The turret of a mobile robot is turned through a ring gear, and this small gear drives it from a reducer's splined shaft.

- Ring gear: module 3, 73 teeth, 20° pressure angle, 25 wide, induction hardened. Centre distance 136.5 mm.
- Turret torque: 400 N·m rated, 600 peak, both ways, at up to 17.5° a second.
- Shaft: splines ISO 14, 6 × 23 × 28, 24 long, beyond a shoulder of 35 diameter. The shoulder is level with the ring gear's lower face.
- A plate of 34 diameter under an M8 screw in the shaft's end must clamp the gear against that shoulder.
- Little play, since the arm above reaches 2.5 m.
- Greased, inside a sealed hull. 30 a year.

The centre distance settles the teeth: 2 × 136.5 / 3 − 73 = 18. That is just enough to avoid undercut at 20°.

At the peak the pinion carries 600 × 18/73 = 148 N·m, or 5.5 kN at its 27 mm pitch radius. Over a face of 25 mm the tooth root sees about 5,480 / (25 × 3 × 0.31) = 236 MPa. Tempered 42CrMo4 takes that in both directions.

The 25 mm face matches the ring gear. It also stands 1 mm beyond the splines, so the plate bears on the gear and not on the shaft's end.

The blank is quenched and tempered to about 300 HB first, then turned, splines broached and teeth hobbed. Steel of that hardness still cuts well, and a quench afterwards would warp the finished splines and teeth. Between splines and tooth roots 9 mm of steel remains. The teeth are thinned by 0.1 mm for backlash. The gear is a plain disc with no boss, since shoulder and plate hold it.

CAD program (FreeCAD, mm):

```python
"""Pinion."""

import math
import FreeCAD as App
import Part
from FreeCAD import Vector

SLEW_MODULE = 3
PINION_TEETH = 18
SLEW_GEAR_W = 25
SLEW_BACKLASH = 0.1
PINION_SPLINE = (6, 23, 28, 6)


def polar(r, angle):
    return Vector(r * math.cos(math.radians(angle)), r * math.sin(math.radians(angle)), 0)


def line(start, end):
    return Part.LineSegment(start, end).toShape()


def arc(r, start, end):
    """Arc about the origin between two angles."""
    return Part.Arc(polar(r, start), polar(r, (start + end) / 2), polar(r, end)).toShape()


def spline(points):
    curve = Part.BSplineCurve()
    curve.interpolate(points)
    return curve.toShape()


def gear_outline(module, teeth, backlash):
    """Involute teeth of 20 degrees, the first on +x."""
    pitch_r, involute = module * teeth / 2, lambda a: math.tan(a) - a
    base, root, tip = pitch_r * math.cos(math.radians(20)), pitch_r - 1.25 * module, pitch_r + module
    half = lambda r: math.degrees((math.pi * module / 2 - backlash) / (2 * pitch_r) + involute(math.radians(20)) - involute(math.acos(min(base / r, 1))))
    low = max(base, root)
    radii = [low + (tip - low) * k / 4 for k in range(5)]
    edges = []
    for k in range(teeth):
        mid, following = 360 * k / teeth, 360 * (k + 1) / teeth
        if low > root:
            edges.append(line(polar(root, mid - half(low)), polar(low, mid - half(low))))
        edges.append(spline([polar(r, mid - half(r)) for r in radii]))
        edges.append(arc(tip, mid - half(tip), mid + half(tip)))
        edges.append(spline([polar(r, mid + half(r)) for r in reversed(radii)]))
        if low > root:
            edges.append(line(polar(low, mid + half(low)), polar(root, mid + half(low))))
        edges.append(arc(root, mid + half(low), following - half(low)))
    return Part.Face(Part.Wire(edges))


def spline_outline():
    count, minor, major, width = PINION_SPLINE
    inner = math.degrees(math.asin(width / minor))
    outer = math.degrees(math.asin(width / major))
    edges = []
    for k in range(count):
        mid, following = 360 * k / count, 360 * (k + 1) / count
        edges.append(line(polar(minor / 2, mid - inner), polar(major / 2, mid - outer)))
        edges.append(arc(major / 2, mid - outer, mid + outer))
        edges.append(line(polar(major / 2, mid + outer), polar(minor / 2, mid + inner)))
        edges.append(arc(minor / 2, mid + inner, following - inner))
    return Part.Face(Part.Wire(edges))


pinion = gear_outline(SLEW_MODULE, PINION_TEETH, SLEW_BACKLASH).extrude(Vector(0, 0, SLEW_GEAR_W))
pinion = pinion.cut(spline_outline().extrude(Vector(0, 0, SLEW_GEAR_W)))

result = pinion
Part.show(result)
```
